Gearboxes go into a robot's steel hull through an opening of 180 × 336 mm in its sloping tail; this part closes it to IP65 and also bears the recovery hook. It goes on ten M6 studs. From the opening's middle, eight stand at 112 mm up and down the slope, each row at 63.3 and 190 mm to either side, and two at 190 mm on the cross line. Spacer rings hold the part 2 mm off the tail over a foam gasket. The tail is flat for 121 mm up and down the slope and 204 mm to each side. Two steel lugs are welded on near the middle; their hook pulls with 2,000 N, 40 mm above the surface and 12 degrees away from it. 150 a year, outdoors.

The hook decides the thickness. Its pull lifts the cover with 2,000 × sin 12° = 416 N and twists it with 1,956 × 40 = 78 N m. Between stud rows 224 mm apart that makes about 62 N m in the plate. If only a strip 100 mm wide carries it, 6.35 mm plate sees 92 MPa. Sheet of 3 mm would see about 400 MPa and yield.

So the part is a flat 6.35 mm plate of S235, which takes the lugs' welds, laser-cut with its holes. A flat plate also stays true enough to squeeze the gasket evenly.

It measures 240 × 396 mm with 8 mm corners. That puts the studs 8 mm inside the edge, leaves 30 mm round the opening for gasket and spacers, and stays on the flat of the tail.

The ten holes are 7.5 mm for M6 studs, since welded studs stray a little.

CAD program (CadQuery, mm):

```python
"""Tail cover. The origin lies on the underside, 130 mm up the slope from the opening's middle; x runs down the slope, z away from the tail."""

import cadquery as cq

T6 = 6.35
TAIL_COVER = (10, 250)
TAIL_COVER_Y = 198
TAIL_STUD_INSET = 8

TAIL_STUDS = [(sum(TAIL_COVER) / 2 + a * ((TAIL_COVER[1] - TAIL_COVER[0]) / 2 - TAIL_STUD_INSET), b * (TAIL_COVER_Y - TAIL_STUD_INSET) / 3)
              for a in (-1, 0, 1) for b in (-3, -1, 1, 3) if a or abs(b) == 3]

result = (
    cq.Workplane("XY")
    .center(sum(TAIL_COVER) / 2, 0)
    .rect(TAIL_COVER[1] - TAIL_COVER[0], 2 * TAIL_COVER_Y)
    .extrude(T6)
    .edges("|Z")
    .fillet(8)
    .cut(cq.Workplane("XY").pushPoints(TAIL_STUDS).circle(7.5 / 2).extrude(T6))
)
```
